This shaft drives a machine slide through a ball nut, and 200 are needed a year. Measured from its drive end, a pulley with a 22 mm bore and a 6 mm DIN 6885 key covers the first 35 mm. A KM5 locknut bears on a spacer at 50 mm, and 7205 bearings sit on 25 h6 from 58 mm to a shoulder at 152 mm. The far end is free, with room up to 412 mm. Balls of 6 mm run on a 33 mm circle, right-handed with 10 mm lead, between 191 and 373 mm, and bear at 45 degrees. Returning balls cross over the shaft with their undersides 15.9 mm from the axis. Wipers need the track from 163 to 386 mm. The shaft takes 10 kN either way, 18 N m and 2,500 rpm, in grease with some coolant. Lead accuracy is class P5.

The track needs a hard surface and a true lead. I use 31CrMoV9, turned between centres, with the track milled before nitriding and lapped after it, since nitriding distorts little. Whether that reaches P5 must be measured.

The crest is 31.5 mm across, so returning balls clear it by 0.15 mm, and it also forms the bearing shoulder. The groove is a gothic arch of R3.17 with an R2.5 root that stays clear of the ball. Its edges are rounded to R0.3.

The track starts at 157 mm in a round pocket and runs out at the free end, at 397.5 mm. A bevel there takes off the feather edge of the last turn. A shaft that ends with the wipers' track, at 386 mm, misses two needs. Its bevel begins at 381.75 mm, so at the end of the stroke the rear wiper's lips, at 385 to 386 mm, hang partly over it and let coolant in. It also sits about 55 degrees round from the sharpest part of the feather edge, and leaves it on. At 397.5 mm the bevel begins at 393.25 mm, 7.25 mm beyond the lips, the feather edge comes under it, and 14.5 mm of the room up to 412 mm stays free. The root is 26.9 mm across, and the 245.5 mm overhang buckles only at about 220 kN. The thinnest section that carries thrust is the thread undercut, 22.7 mm across: 10,000 / 405 = 25 N/mm². The bearing seat ends in a grinding relief 0.3 mm deep.

CAD program (CadQuery, mm):

```python
"""Shaft."""

from math import cos, radians, sin, sqrt
import cadquery as cq

LEAD = 10
BALL_D, BALL_CIRCLE_D = 6, 33
ARCH_R, CONTACT_ANGLE = 3.17, 45  # gothic arch, 0.528 of the ball
CONTACT_CLIMB = 5  # the helix and the working thrust move the contact so many degrees up the flank
FLANK_PLAY = 0.018  # along the screw: each ball bears at two points, clear of the other flanks
ROOT_R, CREST_R = 2.5, 0.3  # the root clears the ball; returning balls roll over the rounded edges of the crest
ARCH_RADIAL = (ARCH_R - BALL_D / 2) * cos(radians(CONTACT_ANGLE - CONTACT_CLIMB))
ARCH_AXIAL = (ARCH_R - BALL_D / 2) * sin(radians(CONTACT_ANGLE - CONTACT_CLIMB)) - FLANK_PLAY
ARCH_TIP, ARCH_SIDE = sqrt(ARCH_R**2 - ARCH_AXIAL**2) - ARCH_RADIAL, sqrt(ARCH_R**2 - ARCH_RADIAL**2) - ARCH_AXIAL
SHAFT_D, SHAFT_L, SHOULDER = 31.5, 397.5, 152
DRIVE_D, DRIVE_L = 22, 35
KEY_W, KEY_L, KEY_DEPTH, KEY_Z, KEY_ANGLE = 6, 32, 3.5, 18.5, 98  # DIN 6885 keyway
JOURNAL_D, JOURNAL_Z = 25 - 0.006, 58  # h6 seat for 7205 bearings
THREAD_PITCH = 1.5
THREAD_END = 52
UNDERCUT_D = 22.7
RELIEF_W, RELIEF_DEPTH = 2.5, 0.3  # DIN 509 grinding relief without its radii
CENTRE = [(4.25, 0), (2, 3.9), (2, 7.4), (0, 8.6)]  # (r, depth) of a centre hole DIN 332-A 4 x 8.5
GROOVE_START, RUN_OUT_R, RUN_OUT_DEPTH = 157, 4, 2.4  # the track ends in a round pocket
END_BEVEL = 4.25  # takes the feather edge off the last turn; SHAFT_L brings that edge under it
CHAMFER = 1
EDGE = 0.4
NUT_Z = 176.5
WINDOW_Z, WINDOW_ANGLE = 36, 185


def radial(z, angle, r=0):
    """A plane at radius r whose z points outward and whose x runs along the screw."""
    x, y = cos(radians(angle)), sin(radians(angle))
    return cq.Plane(origin=(r * x, r * y, z), xDir=(0, 0, 1), normal=(x, y, 0))


def track_phase(first):
    """Height at which the track passes angle 0: each window, where the nut returns its balls, is centred on a crest."""
    return (first + LEAD / 2 - LEAD * WINDOW_ANGLE / 360) % LEAD


def track_angle(z, phase):
    return (z - phase) * 360 / LEAD


def along_track(z, phase):
    """Screws a thing from angle 0 along the track to the height z."""
    return cq.Location((0, 0, z), (0, 0, 1), track_angle(z, phase))


def groove_section():
    """The shaft's arch, rounded out into the crest."""
    r = BALL_CIRCLE_D / 2
    crest = SHAFT_D / 2 + 0.01
    mouth = sqrt(ARCH_R**2 - (r + ARCH_RADIAL - crest) ** 2) - ARCH_AXIAL
    side = LEAD / 2 - 1
    outline = (
        cq.Workplane("XY")
        .moveTo(crest, -mouth)
        .radiusArc((r - ARCH_TIP, 0), ARCH_R)
        .radiusArc((crest, mouth), ARCH_R)
        .lineTo(crest, side)
        .lineTo(crest + BALL_D, side)
        .lineTo(crest + BALL_D, -side)
        .lineTo(crest, -side)
        .close()
    )
    edges = cq.selectors.BoxSelector((crest - 0.1, -ARCH_SIDE, -1), (crest + 0.1, ARCH_SIDE, 1))
    return (
        cq.Sketch()
        .face(outline.val())
        .vertices("<X")
        .fillet(ROOT_R)
        .reset()
        .vertices(edges)
        .fillet(CREST_R)
        .reset()
    )


def one_turn(section):
    path = cq.Wire.makeHelix(LEAD, LEAD, BALL_CIRCLE_D / 2)
    return cq.Workplane("XZ").placeSketch(section).sweep(path, isFrenet=True)


def track(section, start, end, phase):
    """The turns of the ball track from start to beyond end."""
    turn = one_turn(section).val()
    return [turn.moved(along_track(z, phase)) for z in range(start, round(end) + BALL_D, LEAD)]


def shaft_outline():
    """(r, z) from the drive end."""
    drive, journal, undercut, crest = DRIVE_D / 2, JOURNAL_D / 2, UNDERCUT_D / 2, SHAFT_D / 2
    return [(drive - CHAMFER, 0), (drive, CHAMFER), (drive, DRIVE_L), (journal, DRIVE_L + THREAD_PITCH),
            (journal, THREAD_END), (undercut, THREAD_END + 2), (undercut, JOURNAL_Z - CHAMFER), (journal, JOURNAL_Z),
            (journal, SHOULDER - RELIEF_W), (journal - RELIEF_DEPTH, SHOULDER - RELIEF_W / 2), (journal - RELIEF_DEPTH, SHOULDER),
            (crest - EDGE, SHOULDER), (crest, SHOULDER + EDGE), (crest, SHAFT_L - CHAMFER), (crest - CHAMFER, SHAFT_L)]


phase = track_phase(NUT_Z + WINDOW_Z)
shaft = (
    cq.Workplane("XZ")
    .polyline([*reversed(CENTRE), *shaft_outline(), *[(r, SHAFT_L - z) for r, z in CENTRE]])
    .close()
    .revolve(360, (0, 0, 0), (0, 1, 0))
)

keyway = cq.Workplane(radial(KEY_Z, KEY_ANGLE, DRIVE_D / 2)).slot2D(KEY_L, KEY_W).extrude(-KEY_DEPTH)
shaft = shaft.cut(keyway)

for turn in track(groove_section(), GROOVE_START, SHAFT_L, phase):  # milled in one set-up, nitrided and lapped
    shaft = shaft.cut(turn)

run_out = cq.Workplane("XY").sphere(RUN_OUT_R).val()
run_out_place = cq.Location((SHAFT_D / 2 - RUN_OUT_DEPTH + RUN_OUT_R, 0, 0))
shaft = shaft.cut(run_out.moved(along_track(GROOVE_START, phase) * run_out_place))

bevel = (
    cq.Workplane(radial(SHAFT_L - END_BEVEL, KEY_ANGLE, SHAFT_D / 2))
    .transformed(rotate=(0, 45, 0))
    .rect(2 * SHAFT_D, 2 * SHAFT_D)
    .extrude(SHAFT_D)
)
shaft = shaft.cut(bevel)

result = shaft
```
